On one side of a robot's forked forearm, the wrist hangs in a strain wave gear. Your part supports the other side and lets the cables through. We make 200 arms a year.

The datum is the cheek's recessed ledge, on the joint's axis. The recess is 76 mm across and 12 deep. Behind the ledge the cheek is 8 mm thick with a 43 mm bore, and may be tapped. After a 2 mm gap comes the wrist, with a 30 x 42 x 7 ball bearing flush in its side, from 10 to 17 mm behind the ledge.

The gear fixes the wrist's axis and its position along it; your part must not fight either. The radial load is about 400 N, and the joint turns 240°. Two cables pass through with their plugs on, the larger plug 12 x 6 mm. At zero a 4 mm gauge pin passes through at 29 mm from the axis.

The gear already locates the wrist, so this side has to adapt. The pilot is 42.9 mm in the 43 mm bore. The bearing pulls the stub onto the gear's axis, and only then are the four M4 screws tightened. They stand on a 63 mm circle in a flange 74 mm across and 5 thick. The bearing seat, 29.97 mm across and 8 long, lets the inner ring slide. A 33.5 mm shoulder stands 0.5 mm short of the ring, so it never pushes the wrist sideways.

A 23 mm bore passes the plugs, whose diagonal is 13.4 mm, and leaves 3.5 mm of wall under the bearing. With 400 N acting 5.5 mm from the pilot, stress is about 1 MPa, so 6061 is ample. On the cable side the bore opens through a cone to 35 mm, so the cables can bend in.

All of this is turned. The screw holes and a 4.5 mm hole for the gauge pin are drilled.

CAD program (FreeCAD, mm):

```python
"""Small stub."""

import math
import FreeCAD as App
import Part
from FreeCAD import Vector

CLEAR = {3: 3.4, 4: 4.5, 5: 5.5, 6: 6.6, 8: 9, 10: 10.5}
LEAD = 0.5
FIT = 0.03
GAUGE = 4
SMALL_STUB = dict(bore=30, od=42, width=7, flange=74, pcd=63, gauge_r=29, hole=23)
CHEEK_T, JOINT_GAP, STUB_T, STUB_PLAY, STUB_FLOAT, GAUGE_AT = 8, 2, 5, 0.1, 0.5, 90  # the gear locates a link; the idle bearing finds its axis, and floats along it


def circle_of(pcd, n, start=0):
    """n places, evenly spaced on a circle."""
    return [(pcd / 2 * math.cos(a), pcd / 2 * math.sin(a)) for a in (math.radians(start + 360 * k / n) for k in range(n))]


def chamfered(corners):
    """Corners (diameter, z) or (diameter, z, chamfer) of a half section, as points (radius, z)."""
    points, out = [(c[0] / 2, c[1]) for c in corners], []
    for k, (c, p) in enumerate(zip(corners, points)):
        if len(c) == 2:
            out.append(p)
            continue
        for q in (points[k - 1], points[(k + 1) % len(points)]):
            out.append(tuple(a + (b - a) * c[2] / math.dist(p, q) for a, b in zip(p, q)))
    return out


def turned(corners):
    """A half section revolved about z."""
    points = [Vector(r, 0, z) for r, z in chamfered(corners)]
    section = Part.Face(Part.makePolygon(points + points[:1]))
    return section.revolve(Vector(0, 0, 0), Vector(0, 0, 1), 360)


def drilled(shape, places, d, top, bottom):
    return shape.cut([Part.makeCylinder(d / 2, top - bottom, Vector(x, y, bottom)) for x, y in places])


def stub_section(stub):
    pilot, shoulder = stub["od"] + 1 - STUB_PLAY, stub["bore"] + 3.5
    seat, neck = stub["bore"] - FIT, STUB_FLOAT - CHEEK_T - JOINT_GAP
    end = neck - stub["width"] - 2 * STUB_FLOAT
    return [(stub["hole"], 1 - CHEEK_T), (stub["od"] - 7, 3 - CHEEK_T), (stub["od"] - 7, STUB_T, 1),
            (stub["flange"], STUB_T, LEAD), (stub["flange"], 0), (pilot, 0), (pilot, -CHEEK_T, LEAD),
            (shoulder, -CHEEK_T), (shoulder, neck), (seat, neck), (seat, end, LEAD), (stub["hole"], end, 1)]


stub = SMALL_STUB

body = turned(stub_section(stub))
body = drilled(body, circle_of(stub["pcd"], 4, 45), CLEAR[4], STUB_T, 0)
body = drilled(body, circle_of(2 * stub["gauge_r"], 1, GAUGE_AT), CLEAR[GAUGE], STUB_T, 0)

result = body
Part.show(result)
```
